- One stands at each end of a ball-screw steering actuator; both ends use the same part.
- Datum: the end face of the actuator's barrel, a tube 56 mm outside, which the housing holds. Distances run outward from there along the axis.
- Bearings of 12 × 32 × 10 mm start at 37 mm: two at the motor end, where they take thrust both ways, and one at the other.
- The motor plate or cover bolts on at 110 mm, with four M5 screws on a 62 mm circle. Screw heads on a 40 mm circle stand 5 mm inward from the motor plate.
- A 25 mm shaft coupling has a clamping screw at 82 mm, which a key must reach.
- The actuator stands on an 8 mm plate, 32 mm below the axis, with 9 mm holes at 18 and 85 mm.
- Thrust: 1.5 kN peak.
- Rain and mud; 6 a year.

Six a year do not pay for a casting pattern, so this is turned from 72 mm aluminium bar, 135 mm long. Aluminium cuts quickly with this much boring and does not rust inside.

From the barrel's end there is a 56.2 mm socket, 25 mm deep, then a 25 mm bore that leaves a shoulder for the bearings. The 32 mm seat is cut from the other end. A circlip groove behind the second bearing takes thrust one way and the shoulder takes it the other. Beyond it the bore opens to 34 mm for the coupling, and the last 8 mm to 50 mm for the motor's screw heads.

A flat milled 32 mm from the axis makes a foot 33 mm wide, with two M8 threads. The peak thrust tips the housing with only 1.5 kN × 32 mm = 48 N m. A threaded hole opposite the foot lets a key reach the coupling and is plugged afterwards. A smaller one locks the barrel.

CAD program (FreeCAD, mm):

```python
"""End housing. Along z from its inner end, 25 mm before the barrel's end face; its foot faces +x."""

import math
import FreeCAD as App
import Part
from FreeCAD import Vector

CLEARANCE = 1600  # from the ground to the beams under the actuator's plate
PLATE = 8  # the plate that the actuator stands on
BEAM_H = 100
DECK_Z = CLEARANCE + BEAM_H  # top of these beams, where the plate lies
SEAT_PRESS = 0.02
RACK_Z = 1740
END_L = 135
END_D = 72
END_SOCKET = 25
END_FOOT = RACK_Z - DECK_Z - PLATE
END_BOLTS = (43, 110)  # along a housing
END_SEAT, END_PCD, END_MOUTH, END_ACCESS = 62, 62, 50, 107
BARREL_D = 56
SCREW_BEARING = (12, 32, 10)  # 6201
BORE_CLIPS = {32: (1.2, 33.7, 1.3, 3.2), 52: (2, 55, 2.15, 4.7), 72: (2.5, 75, 2.65, 6.4)}  # DIN 472: thickness, groove, its width, ring's width


def polar(radius, count, start=0):
    return [(radius * math.cos(a), radius * math.sin(a)) for a in (math.radians(start + 360 * k / count) for k in range(count))]


def chamfered(section):
    """Corners (diameter, z) of a turned section; a third number breaks that corner at 45 degrees."""
    out = []
    for before, (d, z, *edge), after in zip(section[-1:] + section[:-1], section, section[1:] + section[:1]):
        if not edge:
            out.append((d, z))
            continue
        for other in (before, after):
            step = edge[0] / math.hypot((other[0] - d) / 2, other[1] - z)
            out.append((d + (other[0] - d) * step, z + (other[1] - z) * step))
    return out


def half_section(section):
    """The face that a turned piece is revolved from."""
    points = [Vector(d / 2, 0, z) for d, z in chamfered(section)]
    return Part.Face(Part.makePolygon(points + points[:1]))


def clip_groove(bore, z):
    return BORE_CLIPS[bore][1], z, BORE_CLIPS[bore][2]


END_HOUSING = [(BARREL_D + 0.2, 0, 1), (END_D, 0, 3), (END_D, END_L, 1), (END_MOUTH, END_L, 0.5), (END_MOUTH, END_L - 8), (34, END_L - 8),
               (34, END_SEAT + 26), (SCREW_BEARING[1] - SEAT_PRESS, END_SEAT + 25), (SCREW_BEARING[1] - SEAT_PRESS, END_SEAT), (25, END_SEAT), (25, END_SOCKET), (BARREL_D + 0.2, END_SOCKET)]
END_GROOVE = clip_groove(SCREW_BEARING[1], END_SEAT + 2 * SCREW_BEARING[2])
END_SCREWS, END_TAP = polar(END_PCD / 2, 4, 45), 12

floor, z, width = END_GROOVE
housing = half_section(END_HOUSING).revolve(Vector(0, 0, 0), Vector(0, 0, 1), 360)
housing = housing.cut(Part.makeCylinder(floor / 2, width, Vector(0, 0, z)))
housing = housing.cut(Part.makeBox(END_D, END_D, 2 * END_L, Vector(END_FOOT, -END_D / 2, -END_L)))
for x, y in END_SCREWS:
    housing = housing.cut(Part.makeCylinder(5 / 2, END_TAP, Vector(x, y, END_L - END_TAP)))  # M5
for along in END_BOLTS:
    housing = housing.cut(Part.makeCylinder(8 / 2, END_D, Vector(0, 0, along), Vector(1, 0, 0)))  # M8
housing = housing.cut(Part.makeCylinder(6 / 2, END_D, Vector(0, 0, END_SOCKET / 2), Vector(-1, 0, 0)))  # M6, locks the barrel
housing = housing.cut(Part.makeCylinder(8 / 2, END_D, Vector(0, 0, END_ACCESS), Vector(-1, 0, 0)))  # M8; with its plug out, a key reaches the coupling

result = housing
Part.show(result)
```
